- Job: the container of a 250 mL light-proof lab bottle. It needs air above the fill, and must pass a 25 mm funnel stem.
- Datum: the bench, on the bottle's axis. The rim is at 115.9 mm.
- Plug: pressed in by hand. Sealing wall 30.3 mm across, 3.5 mm long; 0.3 mm root radius; flange on the rim; reaches 7.5 mm below it.
- Cap: foot at 104.5 mm, 48 mm across. Its right-hand, single-start ridge has 3 mm pitch, starts at 105.4 mm, and has a 37.2 mm crest, 39.2 mm root, 0.8 mm crest width and 15 degree flanks. It must come free within two turns.
- Loads: 260 N up on the thread and down on the rim; 0.17 bar inside when closed and warm; a 0.9 m drop, full.
- Stands in a 70 mm square pocket, and on a 10 degree slope.
- Washed warm, rinsed with ethanol or bleach, drained upside down.
- 200,000 a year.

The inside is wider than the mouth, so the body is blown, in black HDPE with a 1.2 mm wall. At 63 mm across it holds about 279 mL below the plug and leaves 3.5 mm a side in the pocket.

Blowing can't hold a sealing fit. The mouth therefore has 0.2 mm of stock a side and is bored to 30 mm, 0.3 mm under the plug. A 0.5 mm lead-in guides the plug and clears its root radius. A bead at the rim makes the clamped face 1.3 mm wide.

The neck ridge is 38.6 mm across and 1.6 turns long, with ramped ends. Towards the rim the neck narrows at 25 degrees from the axis, so that it drains.

Under the base, an arch 34 mm wide and 3 mm high keeps the pinch weld off the bench. It runs along the mould's pull, so two plain halves release it. The 6 mm heel radius avoids a thin, sharp corner where a dropped bottle lands.

The part in CadQuery (millimetres):

```python
"""Body."""

from math import radians, tan

import cadquery as cq

HEIGHT = 121.5
DRAFT = tan(radians(1))
PITCH = 3
TURNS = 1.6  # of the neck's ridge
NECK_CREST_D = 38.6
CAP_CREST_D = 37.2  # formed on a core that unscrews
CREST_W = 0.8
CREST_R = 0.3
FLANK = tan(radians(15))  # steep, so that the load hardly spreads the skirt
NECK_RIDGE_H = 3  # with the part that lies in the wall
RAMP = 30  # degrees, at both ends of a ridge
THREAD_Z = 0.9  # the cap's ridge starts this far above the foot of the skirt
FLANK_STEP = CREST_W + FLANK * (NECK_CREST_D - CAP_CREST_D) / 2  # the cap's ridge bears this far under the neck's
SQUEEZE = 0.2  # of the tight cap on the flange: what flange, neck and cap give together
CAP_H = 17
RECESS_DEPTH = 3.8
CAP_FLOOR = 1.8
SPIGOT_H = 1
FLOOR_Z = CAP_H - RECESS_DEPTH
SEAT_Z = FLOOR_Z - CAP_FLOOR + SPIGOT_H  # the ring face that presses the plug's flange on the rim
FLANGE_T = 1.2
BODY_D = 63
HEEL_R = 6
SHOULDER_R = 8.5
SHOULDER_ANGLE = 20
SHOULDER_Z = 100  # where the shoulder meets the neck
NECK_D = 35.5
NECK_R = 2.5
WALL = 1.2  # inside the neck it is drawn smooth, though it dips behind the ridge
BORE = 30  # bored after blowing
BORE_STOCK = 0.2  # a side
MOUTH_LEAD = 0.5
RIM_D = 33.6  # a pouring bead, faced flat
RIM_H = 0.7
RIM_R = 0.3
LIP_H = 2.5  # from the rim down to the taper
TAPER = 25  # degrees from the axis, so that it drains; no blow pin thickens the neck, so it narrows to its bore
TAPER_R = 4
ARCH_W = 34  # spans the pinch weld; it runs along the pull, as two mould halves release no round dish
ARCH_H = 3  # its crown stays off the bench under a warm store's pressure
ARCH_EDGE_R = 3
LIP_D = BORE + 2 * (WALL - BORE_STOCK)
CAP_Z = HEIGHT - CAP_H
RIM_Z = CAP_Z + SEAT_Z + SQUEEZE - FLANGE_T


def corners(wire, *points):
    """The wire's corners at these (radius, height) points."""
    return [
        min(wire.Vertices(), key=lambda v: (v.Center() - cq.Vector(r, 0, z)).Length)
        for r, z in points
    ]


def profile(points, *fillets):
    """A closed outline through (radius, height) points, with (fillet radius, corner, ...) for its round corners."""
    wire = cq.Wire.makePolygon([cq.Vector(r, 0, z) for r, z in points], close=True)
    for radius, *rounded in fillets:
        wire = wire.fillet2D(radius, corners(wire, *rounded))
    return cq.Workplane("XZ").newObject([wire]).toPending()


def ridge(crest_d, height, way, turns):
    """A thread ridge that starts on -X at z = 0 and points outward (way = 1) or inward (-1)."""
    crest_r = crest_d / 2
    root_r, root_w = crest_r - way * height, CREST_W + 2 * FLANK * height
    crest = [(crest_r, CREST_W / 2), (crest_r - way * 2 * DRAFT * CREST_W, -CREST_W / 2)]  # with draft
    section = profile([(root_r, root_w / 2), *crest, (root_r, -root_w / 2)], (CREST_R, *crest))
    thread = section.sweep(cq.Wire.makeHelix(PITCH, turns * PITCH, crest_r), isFrenet=True)
    # Both ends ramp down into the wall.
    for turn, end in ((0, -1), (turns, 1)):
        thread = thread.cut(
            cq.Workplane("XY")
            .box(2 * height, 6 * height, PITCH)
            .translate((way * height, 0, 0))
            .rotate((0, 0, 0), (0, 0, 1), way * end * RAMP)
            .translate((root_r + way * 0.1, 0, turn * PITCH))
            .rotate((0, 0, 0), (0, 0, 1), 360 * turn)
        )
    return thread.rotate((0, 0, 0), (0, 0, 1), 180)


def base_arch(crown):
    """The room under the base, up to its crown; it rises both ways from the parting, for draft."""
    centre, end = ARCH_H / 2 - ARCH_W ** 2 / (8 * ARCH_H), crown + DRAFT * BODY_D
    return (
        cq.Workplane("XZ")
        .moveTo(-BODY_D, end)
        .threePointArc((0, crown), (BODY_D, end))
        .lineTo(BODY_D, centre)
        .lineTo(-BODY_D, centre)
        .close()
        .revolve(360, (0, centre, 0), (1, centre, 0))
    )


def body_form(inset=0):
    """The blown shape as a solid, without thread and bead; inset by the wall, it is the room inside."""
    heel = (BODY_D / 2, 0)
    shoulder = (BODY_D / 2, SHOULDER_Z - (BODY_D - NECK_D) / 2 * tan(radians(SHOULDER_ANGLE)))
    neck = (NECK_D / 2, SHOULDER_Z)
    lip = (LIP_D / 2, RIM_Z - LIP_H)
    taper = (NECK_D / 2, lip[1] - (NECK_D - LIP_D) / 2 / tan(radians(TAPER)))
    outline = profile(
        [(-inset, 0), heel, shoulder, neck, taper, lip, (LIP_D / 2, RIM_Z), (-inset, RIM_Z)],
        (HEEL_R, heel),
        (SHOULDER_R, shoulder),
        (NECK_R, neck),
        (TAPER_R, taper, lip),
    )
    if inset:
        outline = outline.offset2D(-inset)
    form = outline.revolve(360, (0, 0, 0), (0, 1, 0)).cut(base_arch(ARCH_H + inset))
    crown = cq.Vertex.makeVertex(0, 0, ARCH_H)
    return form.faces().sort(lambda f: f.distance(crown))[0].edges().fillet(ARCH_EDGE_R - inset)


def neck_finish(above=0):
    """Thread and bead; the mould carries the bead on above the rim."""
    thread, edge = ridge(NECK_CREST_D, NECK_RIDGE_H, 1, TURNS), (RIM_D / 2, RIM_Z - RIM_H)
    bead = profile(
        [(0, edge[1] - FLANK * edge[0]), edge, (RIM_D / 2, RIM_Z + above), (0, RIM_Z + above)],
        (RIM_R, edge),
    ).revolve(360, (0, 0, 0), (0, 1, 0))
    return thread.translate((0, 0, CAP_Z + THREAD_Z + FLANK_STEP)).union(bead)


outside, finish, room = body_form(), neck_finish(), body_form(WALL)
body = (
    outside.union(finish)
    .cut(room)
    .faces(">Z")
    .workplane(origin=(0, 0, RIM_Z))
    .cskHole(BORE, BORE + 2 * MOUTH_LEAD, 90, RIM_Z - SHOULDER_Z)
)

result = body
```
